The upper arm links a bar robot's shoulder and elbow, two parallel axes 560 mm apart. Datum: the shoulder axis in the arm's middle plane. The arm swings in a 134 mm fork. On its left it takes a reducer's output, its face 63 mm out, with a 50 mm spigot 3 mm long and twelve M6 on an 83 mm circle; on its right a 116 × 8 mm bearing, 54 to 62 mm out. A motor 104 mm across sits inside on a 13 mm flange, which clamps the arm's left wall to the output; its tail runs out through the bearing, to 94 mm right of the middle. At the elbow, a housing 118 mm wide turns between a reducer on the left (88 mm body, flange seat at 82 mm, twelve M5 on 100 mm) and a separate cheek, bolted on from 302 mm outwards at 42 mm right of the middle with four M8 and two 6 mm pins. Leads run inside. The elbow folds 156° to the front and 120° to the back, where it meets two rubber stops on the arm, each held by two M4 32 mm apart. The arm also carries the elbow's M8 × 1 zeroing gauge, and a notch for the shoulder's. Peak torque is 600 N·m; it gets splashed. Build rate: 40 a year.

Motor and leads both need the inside, so the arm is a hollow sand casting in A356, parted along its flanks. Bending is mild: 600 N·m gives under 10 N/mm² at the waist. The walls, 8 mm at the flanks and about 11 mm at front and back there, are set by casting and stiffness.

The shoulder is faced to 126 mm. In the 134 mm fork that leaves 4 mm on each side, so the arm can pass the 3 mm spigot with 1 mm to spare before it slides on. The left side is machined first as the datum. The spigot's bore and the bearing seat are then finished in one clamping, because both must lie on one axis.

At the elbow the gap is 122 mm. The left cheek is part of the casting, with a 10 mm lip for the reducer's screws. On the right a flat face takes the loose cheek, with bosses inside behind its screws and pins.

CAD program (build123d, mm):

```python
"""Upper arm."""

import math
from bisect import bisect
from collections import namedtuple
from functools import cache
from itertools import accumulate
from build123d import *

Holes = namedtuple("Holes", "name places d depth kind clear", defaults=("plain", None))  # kind: plain, tapped, fine, reamed, sunk; clear: counterbore (d, height) above the place
Bore = namedtuple("Bore", "name place top steps")  # steps: (d, floor) along the place's z, from the mouth down
Reducer = namedtuple("Reducer", "name ratio grams od flange body front back pcd n m out opcd on om race hub bore nose track roller gear kind")
Motor = namedtuple("Motor", "name grams size corner pcd m pilot plate stack brake resolver shaft reach bore plugs")  # plugs: radius, angle to each side, depth of the two sockets
Bearing = namedtuple("Bearing", "d od width grams")


def up(x=0, y=0, z=0):
    return Pos(x, y, z)


def down(x=0, y=0, z=0):
    return Pos(x, y, z) * Rot(180, 0, 0)


def left(x=0, y=0, z=0):
    return Pos(x, y, z) * Rot(-90, 0, 0)


def right(x=0, y=0, z=0):
    return Pos(x, y, z) * Rot(90, 0, 0)


def ahead(x=0, y=0, z=0):
    return Pos(x, y, z) * Rot(0, 90, 0)


def polar(r, angle, x=0, y=0):
    return x + r * math.cos(math.radians(angle)), y + r * math.sin(math.radians(angle))


def circle_of(place, pcd, count, start=0):
    return [place * Pos(*polar(pcd / 2, start + 360 * k / count)) for k in range(count)]


def steps(start, *lengths):
    """Corners (r, z) of a stepped round face from start, each step a (diameter, end)."""
    ends = [start, *(end for _, end in lengths)]
    return [(d / 2, z) for (d, end), begin in zip(lengths, ends) for z in (begin, end)]


def facing(joint, end, x, z, high, lean=0):
    """The seat of a buffer that stands square to a link's skin at (x, z) when the link is at this end of its range."""
    return joint * Rot(0, end, 0) * Pos(x, 0, z) * Rot(0, lean, 0) * (up() if end > 0 else down()) * Pos(0, 0, -high - x * math.radians(OVERRUN))


PITCH = {2.5: 0.45, 3: 0.5, 4: 0.7, 5: 0.8, 6: 1.0, 8: 1.25}
FINE_PITCH = 1.0
CLEARANCE = {2.5: 2.9, 3: 3.4, 4: 4.5, 5: 5.5, 6: 6.6, 8: 9, 10: 11}
FIT = 0.04  # on the shoulder bearing's seat, for retaining compound
LEAD = 0.5  # lead-in chamfer
DRAFT = 1.5
NAME_PANEL = (96, 26, 0.8)  # length, width, depth
UPPER_ARM = 560
ELBOW_OFFSET = 35
RANGE = {"A1": (-170, 170), "A2": (-190, 45), "A3": (-120, 156), "A4": (-185, 185), "A5": (-120, 120), "A6": (-350, 350)}
REDUCER = {
    "A1": Reducer("hollow unit 40, oil-filled, 206 N m, tilting moment 849 N m", 80, (4070, 200, 6, 2090, 1080), 175, (16, 30), 140, 4, 70, 158, 12, 6, 118, 88, 12, 6, 30, 55, 46, 35, 124, 6, 101.6, "hollow"),
    "A2": Reducer("slim unit 40, oil-filled, 315 N m average, 765 N m momentary", 120, (2100, 90, 4, 1160, 700), 135, (4, 43), 100, 4, 49, 120, 12, 5, 94, 83, 12, 6, 24, 32, 19, 3, 101, 4.5, 101.6, "closed"),
    "A3": Reducer("slim unit 32, 151 N m average, 445 N m momentary", 120, (1250, 60, 2, 580, 470), 112, (2, 33), 88, 2, 39, 100, 12, 5, 78, 62, 12, 5, 17, 25, 14, 12, 78, 4, 81.3, "closed"),
    "A4": Reducer("high-torque hollow unit 20, 44 N m, tilting moment 187 N m", 80, (640, 50, 2, 400, 230), 89, (6, 19), 76, 4, 42, 83, 12, 3, 70, 62, 16, 3, 19, 38, 30, -1, 70, 3.5, 50.8, "through"),
    "A5": Reducer("flat unit 17, 27 N m average, 55 N m momentary", 100, (135, 8, 1, 93, 67), 62, (5, 11), 48, 1, 20, 55, 8, 3, 41, 33, 8, 3, 10, 13, 8, -4, 41, 2, 43.2, "flat"),
    "A6": Reducer("high-torque shaft unit 14, 10 N m", 80, (120, 2, 0.5, 124, 105), 53, (8, 14), 42, 2, 32, 47, 8, 2.5, 37, 31.5, 8, 2.5, 14, 8, 0, -6, 37, 1, 35.6, "shaft"),
}
MOTOR = {
    "80": Motor("1 kW, 3.2 N m, brake 4.5 N m", (600, 1000, 43, 540, 150, 1100), 80, 104, 90, 5, 70, 8, 72, (66, 108), (50, 132), 19, 40, 0, (37, 60, 110)),
    "60": Motor("600 W, 1.6 N m, brake 2 N m", (320, 385, 23, 250, 70, 505), 60, 80, 70, 4, 50, 7, 58, (50, 90), (40, 110), 14, 30, 0, (28, 60, 92)),
    "60 hollow": Motor("hollow shaft, 200 W, 0.64 N m, brake 0.6 N m", (275, 300, 40, 135, 32, 370), 60, 80, 70, 4, 50, 7, 48, (56, 68), (50, 82), 30, 64, 25, (29, 25, 78)),
    "60 flat": Motor("flat, 100 W, 0.32 N m, brake 0.39 N m", (270, 215, 10, 115, 60, 120), 60, 80, 70, 4, 50, 6, 38, (50, 58), (44, 78), 8, 12.5, 0, (25, 90, 72)),
}
SEAT_LIP = 10
BEARING = {"A2": Bearing(100, 116, 8, 130), "A3": Bearing(80, 100, 10, 150), "A5": Bearing(40, 52, 7, 32), "688": Bearing(8, 16, 5, 4)}
R1, R2, R3, R4, R5, R6 = REDUCER.values()
M80, M60, M60H, M60F = MOTOR.values()
OVERRUN = 0.5  # degrees from the end of a range to its polyurethane buffer
BUFFER_PAD = {"A2": (24, 70, 54), "A3": (20, 44, 32)}
BUFFER_PAD_HIGH = 10
ZERO = {"A2": -90, "A3": 90}  # where a gauge's pin drops into its notch; the other axes at 0
GAUGE_THREAD = (8, 7)
GAUGE_SEAT = 14
NOTCH, NOTCH_LONG, NOTCH_FLOOR = 1.1, 5, 0.2  # a vee of 90 degrees
HEAD_R = 86
A2_FACE = 63
GAUGE_LUG = 22
SHOULDER_GAUGE_R = HEAD_R - 1
SHOULDER_GAUGE_ANGLE = 135
PAD = (52, 24)
PAD_BOLTS = 20
ARM_ROWS = [
    (0, -65, 65, -86, 86, 46, 2, 4, 4), (14, -65, 65, -85, 86, 45, 2, 4, 4), (45, -64, 64, -76, 84, 38, 4, 4, 6), (100, -62, 62, -57, 79, 26, 6, 5, 12),
    (150, -59, 59, -47, 75, 22, 7, 5, 15), (200, -57, 57, -41, 71, 21, 7, 5, 16), (280, -58, 57, -37, 67, 21, 7, 5, 16), (340, -66, 63, -38, 66, 28, 7, 5, 15),
    (400, -80, 75, -42, 66, 44, 7, 5, 12), (450, -90, 86, -50, 66, 56, 7, 4, 8), (500, -94, 93, -59, 66, 63, 7, 4, 5), (545, -95, 95, -65.5, 66, 64, 7, 3, 3), (UPPER_ARM, -95, 95, -66, 66, 64, 7, 3, 3),
]
ARM_ROOM = [(30, -47, 46, -66, 70), (100, -52, 50, -46, 68), (150, -51, 51, -36, 64), (200, -49, 49, -30, 60), (250, -46, 49, -27, 58), (295, -34, 50, -26, 56), (350, -34, 55, -28, 55), (410, -34, 62, -30, 56)]
ARM_ROOM_CORNER, ARM_BARREL_ROOM, ARM_WALL_Y, ARM_BOSS_Y = 12, 77, 51, -49
FORK_GAP, FORK_ROOT, FORK_FULL, SCOOP_R = 61, 420, 495, 62
CHEEK_X = 302
CHEEK_Y = -42
CHEEK_BOLTS = [(340, -50, 48), (340, -50, -18), (418, -60, 48), (418, -60, -21)]
CHEEK_DOWELS = [(318, 0), (394, 51)]
CHEEK_DOWEL = (6, 16)
TUNNEL_AT, TUNNEL, TUNNEL_ANGLE = (425, -56, 14), (150, 16, 46), -22  # cable way through the cheek
TUNNEL_MOUTH_X, TUNNEL_MOUTH, IN_TUNNEL = 390, 62, Pos(TUNNEL_AT) * Rot(0, 0, TUNNEL_ANGLE)
ELBOW_CAP_Y = 92
ELBOW_GAUGE, ELBOW_GAUGE_Y = (UPPER_ARM + 66, 0), 82
ARM_PADS = [left(125, 57, 6) * Rot(0, 0, 90), left(460, 83, 4) * Rot(0, 0, 90)]
ARM_PANELS = [up(115), down(150)]
A2_BEARING_Y = 54
MOTOR_FLANGE = {"A2": (13, 50, 40), "A3": (12, 40, 30)}  # thickness, spigot, bore
BARREL_LAND, BARREL_FACED = 150, 100  # a land on each flank, and how far they are faced: the arm passes the output's spigot with 1 to spare
ARM_BORES = [
    Bore("pilot of output and motor flange", left(), A2_FACE, [(MOTOR_FLANGE["A2"][1], ARM_WALL_Y - 4)]),
    Bore("shoulder bearing seat", right(), A2_FACE, [(128, A2_BEARING_Y + BEARING["A2"].width), (BEARING["A2"].od + FIT, A2_BEARING_Y), (112, 40)]),
    Bore("motor flange seat", right(), -ARM_WALL_Y + 4, [(M80.corner + 3, -ARM_WALL_Y)]),
    Bore("cap seat", left(UPPER_ARM), ELBOW_CAP_Y, [(R3.body, ELBOW_CAP_Y - SEAT_LIP - 4)]),
    Bore("reducer 3 seat", right(UPPER_ARM), -FORK_GAP, [(R3.od + 1, SEAT_LIP - ELBOW_CAP_Y)]),
]
ARM_HOLES = [
    Holes("output screws", circle_of(left(y=A2_FACE), R2.opcd, R2.on), CLEARANCE[R2.om], 16),
    Holes("reducer 3 screws", circle_of(left(UPPER_ARM, ELBOW_CAP_Y), R3.pcd, R3.n, 180 / R3.n), R3.m, SEAT_LIP + 2, "tapped"),
    Holes("cheek screws", [right(x, CHEEK_Y, z) for x, _, z in CHEEK_BOLTS], 8, 14, "tapped"),
    Holes("cheek dowels", [right(x, CHEEK_Y, z) for x, z in CHEEK_DOWELS], CHEEK_DOWEL[0], 10, "reamed"),
    Holes("gauge cartridge", [left(ELBOW_GAUGE[0], ELBOW_GAUGE_Y - 2, ELBOW_GAUGE[1])], GAUGE_THREAD[0], 21, "fine", (GAUGE_SEAT, 14)),
    Holes("accessory seats", [hole for pad in ARM_PADS for hole in circle_of(pad, PAD_BOLTS, 2)], 4, 6, "tapped"),
]
ELBOW_BUFFERS = [facing(Pos(UPPER_ARM, 0, 0), end, x, ELBOW_OFFSET + z, BUFFER_PAD_HIGH) for end, (x, z) in zip(RANGE["A3"], ((110, 49.2), (152, -49.8)))]
ARM_BUFFERS = Holes("buffers", [hole for pad in ELBOW_BUFFERS for hole in circle_of(pad, BUFFER_PAD["A3"][2], 2, 90)], 4, 7.6, "tapped")
ARM_NOTCH = Rot(0, -SHOULDER_GAUGE_ANGLE - ZERO["A2"], 0) * left(SHOULDER_GAUGE_R, 61)
SLOPE = math.tan(math.radians(DRAFT))


def spun(section):
    """The solid that a half section (r, z) sweeps about z."""
    return Solid.revolve(Face(Wire.make_polygon([(r, 0, z) for r, z in section])), 360, Axis.Z)


def thread_pitch(holes):
    return FINE_PITCH if holes.kind == "fine" else PITCH[holes.d]


def pilot_drill(holes):
    """Diameter and full depth of the drill that opens these holes."""
    if holes.kind in ("tapped", "fine"):
        return round(holes.d - thread_pitch(holes) + 0.001, 2 if holes.d < 3 else 1), holes.depth + 2 * thread_pitch(holes)
    return (round(holes.d - (0.2 if holes.d <= 13 else 0.5), 1), holes.depth + 1) if holes.kind == "reamed" else (holes.d, holes.depth)


def drill(*groups):
    """Cuts groups of holes, each with its drill point, from the piece being built."""
    tools = []
    for holes in groups:
        d, depth = pilot_drill(holes)
        wall = steps(0, (holes.d, -holes.depth), (d, -depth)) if d < holes.d else steps(0, (d, -depth))
        if holes.kind == "sunk":
            wall[0] = (d / 2, (d - holes.clear[0]) / 2)
        if holes.clear:
            wall = steps(holes.clear[1], (holes.clear[0], 0)) + wall
        tool = spun([(0, wall[0][1]), *wall, (0, -depth - 0.3 * d)])
        tools += [place * tool for place in holes.places]
    add(tools, mode=Mode.SUBTRACT)


def bore(*bores):
    """Cuts stepped bores, each step with its lead-in, from the piece being built."""
    for seat in bores:
        wall, top = [], seat.top
        for d, floor in seat.steps:
            wall += [(d / 2 + LEAD, top), (d / 2, top - LEAD), (d / 2, floor)]
            top = floor
        wall[0] = (wall[0][0] + LEAD, seat.top + LEAD)
        add(seat.place * spun([(0, seat.top + LEAD), *wall, (0, top)]), mode=Mode.SUBTRACT)


def slab(x=(-900, 900), y=(-900, 900), z=(-900, 900)):
    return Solid.make_box(x[1] - x[0], y[1] - y[0], z[1] - z[0], Plane((x[0], y[0], z[0])))


def rod(place, d, start, end, end_d=None):
    """A cylinder or cone along a place's z."""
    return place * spun([(0, start), (d / 2, start), ((end_d or d) / 2, end), (0, end)])


def rounded(corners):
    """A closed outline through corners (point, radius)."""
    edges, ends = [], []
    points = [Vector(point) for point, _ in corners]
    for before, here, after, (_, radius) in zip(points[-1:] + points[:-1], points, points[1:] + points[:1], corners):
        back, on = (before - here).normalized(), (after - here).normalized()
        half = math.radians(back.get_angle(on)) / 2
        ends.append((here + back * (radius / math.tan(half)), here + (back + on).normalized() * (radius / math.sin(half) - radius) if radius else None, here + on * (radius / math.tan(half))))
    for (start, middle, end), following in zip(ends, ends[1:] + ends[:1]):
        edges += [Edge.make_three_point_arc(start, middle, end)] if middle else []
        edges.append(Edge.make_line(end, following[0]))
    return Wire(edges)


def oblong(length, width, radius):
    return Face(rounded([((i * length / 2, j * width / 2), radius) for i, j in ((1, 1), (-1, 1), (-1, -1), (1, -1))]))


def prism(place, face, start, end):
    return place * Pos(0, 0, start) * Solid.extrude(face, (0, 0, end - start))


def even(rows, count):
    """Rows at even steps, on curves that pass through the given ones and never overshoot them."""
    spans = [math.hypot(b[0] - a[0], max(abs(v - u) for u, v in zip(a[1:5], b[1:5]))) for a, b in zip(rows, rows[1:])]
    rates = [[(v - u) / h for u, v in zip(a, b)] for a, b, h in zip(rows, rows[1:], spans)]
    slopes = [rates[0], *([2 * p * q / (p + q) if p * q > 0 else 0 for p, q in zip(a, b)] for a, b in zip(rates, rates[1:])), rates[-1]]
    run, out = [0, *accumulate(spans)], []
    for i in range(count - 1):
        s = i * run[-1] / (count - 1)
        k = bisect(run, s) - 1
        t, h = (s - run[k]) / spans[k], spans[k]
        out.append([(1 + 2 * t) * (1 - t) ** 2 * a + t * (1 - t) ** 2 * h * p + t * t * (3 - 2 * t) * b + t * t * (t - 1) * h * q for a, b, p, q in zip(rows[k], rows[k + 1], slopes[k], slopes[k + 1])])
    return [*out, rows[-1]]


def facet_section(x, y0, y1, z0, z1, band, fall, back_r, front_r):
    """The upper arm's section: a flat band at back and front, a facet each side of it, and drafted flanks."""
    def half(z, edge, radius):
        lean = SLOPE * abs(edge)
        return [((x, y1 - lean, edge), radius), ((x, band, z), 25), ((x, -band, z), 25), ((x, y0 + lean, edge), radius)]
    return rounded([((x, y1, 0), 0), *half(z1, z1 - fall, back_r), ((x, y0, 0), 0), *half(z0, z0 + fall, front_r)[::-1]])


def limb(sections, barrels):
    """A loft along x. Each end in barrels (0 or -1) is closed by its own section, swung about the joint's axis."""
    faces = list(Solid.make_loft(sections).faces())
    for end in barrels:
        x = sections[end].vertices()[0].X
        faces = [face for face in faces if any(abs(corner.X - x) > 0.01 for corner in face.vertices())]
        faces += [Face.revolve(edge, 180, Axis((x, 0, 0), (0, 1 if end else -1, 0))) for edge in sections[end].edges() if (edge @ 0.5).Z > 0]
    return Solid(Shell(faces)).fix()


def duct(rows, radius, sections=12):
    """A cored room along x, of rounded oblong section."""
    return Solid.make_loft([rounded([((x, y, z), radius) for y, z in ((y1, z1), (y0, z1), (y0, z0), (y1, z0))]) for x, y0, y1, z0, z1 in even(rows, sections)])


def oval_seat(place):
    return prism(place, Face(Wire([Edge.make_ellipse(PAD[0] / 2, PAD[1] / 2)])), 0, 12)


def pad_seat(axis):
    return oblong(*(size + 2 for size in BUFFER_PAD[axis][:2]), 4)


def name_panel(skin, place):
    """What a shallow panel takes from a skin, seen along a place's z."""
    return prism(place, oblong(*NAME_PANEL[:2], 3), 20, 100) - Pos((place * Pos(0, 0, -NAME_PANEL[2])).position - place.position) * skin


def notch(place):
    """The vee that a pointed cutter leaves along a place's x."""
    with BuildPart() as vee:
        with BuildSketch(place * Pos(0, 0, -NOTCH)):
            SlotCenterToCenter(NOTCH_LONG, NOTCH_FLOOR)
        extrude(amount=NOTCH + LEAD, taper=-45)
    return vee.part


def notch_land(place):
    """The spot face round a notch in a casting's skin."""
    return rod(place, GAUGE_SEAT, 0, 3)


def gauge_lug(at, start, end):
    return rod(left(at[0], 0, at[1]), GAUGE_LUG, start, end, GAUGE_LUG - 3)


@cache
def arm_skin():
    return limb([facet_section(*row) for row in even(ARM_ROWS, 26)], (0, -1))


def elbow_gap():
    """The fork's opening, and the scoop that takes the folded forearm."""
    with BuildPart() as gap:
        with BuildSketch():
            with Locations((FORK_FULL, 0)):
                Ellipse(FORK_FULL - FORK_ROOT, FORK_GAP)
                Rectangle(160, 2 * FORK_GAP, align=(Align.MIN, Align.CENTER))
        extrude(amount=90, both=True)
        add(rod(Pos(UPPER_ARM, 0, 0) * Rot(0, RANGE["A3"][1], 0) * ahead(z=ELBOW_OFFSET - 12), 2 * SCOOP_R - 24, 60, 220), mode=Mode.ADD)
    return gap.part


def tunnel():
    way = prism(IN_TUNNEL * ahead(), oblong(TUNNEL[2], TUNNEL[1], 3), -TUNNEL[0] / 2, TUNNEL[0] / 2)
    return way + prism(left(TUNNEL_MOUTH_X, CHEEK_Y, TUNNEL_AT[2]), oblong(TUNNEL_MOUTH, TUNNEL[2] + 2, 5), -6, 12)


def buffer_bosses():
    return [prism(place, pad_seat("A3"), -15, 0) for place in ELBOW_BUFFERS]


def arm_outside(stock=0):
    with BuildPart() as arm:
        add([arm_skin(), rod(left(), BARREL_LAND, -A2_FACE - stock, A2_FACE + stock)])
        add(slab(x=(CHEEK_X + stock, 900), y=(-200, CHEEK_Y - stock)), mode=Mode.SUBTRACT)
        add(elbow_gap(), mode=Mode.SUBTRACT)
        if not stock:
            add([slab(y=(ELBOW_CAP_Y, 200)), *(slab((-900, BARREL_FACED), flank) for flank in ((A2_FACE, 200), (-200, -A2_FACE)))], mode=Mode.SUBTRACT)
        add([gauge_lug(ELBOW_GAUGE, FORK_GAP, ELBOW_GAUGE_Y), *buffer_bosses()])
        add([*(prism(place, pad_seat("A3"), 0, 12) for place in ELBOW_BUFFERS), *(name_panel(arm_skin(), place) for place in ARM_PANELS)], mode=Mode.SUBTRACT)
    return arm.part


def arm_room():
    with BuildPart() as room:
        add(rod(left(), 2 * ARM_BARREL_ROOM, ARM_BOSS_Y, ARM_WALL_Y - 3))
        fillet(room.edges().filter_by(GeomType.CIRCLE), 6)
        add(duct(ARM_ROOM, ARM_ROOM_CORNER))
        bosses = [(x, z, 23) for x, _, z in CHEEK_BOLTS] + [(x, z, 16) for x, z in CHEEK_DOWELS]
        add([rod(left(x, CHEEK_Y, z), 26, -10, high, 20) for x, z, high in bosses], mode=Mode.SUBTRACT)
        add([rod(ARM_PADS[0], 36, -12, 0, 44), *buffer_bosses()], mode=Mode.SUBTRACT)
        add(tunnel())
    return room.part


with BuildPart() as arm:
    add(arm_outside())
    bore(*ARM_BORES)
    add([arm_room(), *map(oval_seat, ARM_PADS), notch_land(ARM_NOTCH), notch(ARM_NOTCH)], mode=Mode.SUBTRACT)
    drill(*ARM_HOLES, ARM_BUFFERS)

result = arm.part
```
